A robot arm of 18 kg stands on a table only 8 mm thick, and this part joins the two. Measured from the arm's upright axis, the foot covers x = −154 to 71 and y = ±94 mm. Its M8 screws come from above at (52, ±38) and (−117, ±63) and reach 11 mm below the foot. The table has 9 mm holes at (−145, ±95) and (50, ±95), whose M8 screws come from below and reach 12 mm above the table; the table's edge lies at x = 70. The arm can tip the joint with 113 N·m in any direction. We need 1,200 a year for indoor use.

The part has to give two sets of M8 screws a thread, from opposite sides. A flat plate of aluminium 6061-T6 does this, laser cut, then drilled and tapped.

At 15 mm thick, it takes the 11 mm of thread from above and the 12 mm from below without either screw coming through. The table alone would offer only 8 mm.

The outline runs from x = −165 to 80 and is 220 mm wide, so the whole foot is supported, even where it passes the table's edge. The plate overhangs that edge by 10 mm. The outer holes keep 15 mm to the nearest side.

Tipped sideways, the foot screws at y = ±63 are loaded most: 113,000 × 63 / (2 × 38² + 2 × 63²) = 660 N each. Tipped lengthwise, all four lie 84.5 mm from their middle and get 113,000 / (4 × 84.5) = 334 N each. On the worst slant between the two, one screw at y = ±63 gets √(660² + 334²) = 740 N, still little for M8. All eight holes have the same thread, and the corners are rounded by 3 mm.

CAD program (OpenSCAD, mm):

```openscad
// Mounting plate.

$fn = 96;

foot_bolts = [[52, 38], [52, -38], [-117, 63], [-117, -63]];
mount_bolts = [[-145, 95], [-145, -95], [50, 95], [50, -95]];
mount_x = [-165, 80];

width = mount_x[1] - mount_x[0];
length = 220;
thick = 15;
holes = [[concat(foot_bolts, mount_bolts), 8]];  // [places, diameter]
corner = 3;
centre = [(mount_x[0] + mount_x[1]) / 2, 0];
eps = 0.01;

// Holes along z.
module drill(spots, d, z0, z1) {
    for (p = spots)
        translate([p[0], p[1], z0 - eps])
            cylinder(d = d, h = z1 - z0 + 2 * eps);
}

difference() {
    linear_extrude(height = thick)
        translate(centre)
            offset(r = corner)
                offset(delta = -corner)
                    square([width, length], center = true);
    for (h = holes)
        drill(h[0], h[1], 0, thick);
}
```
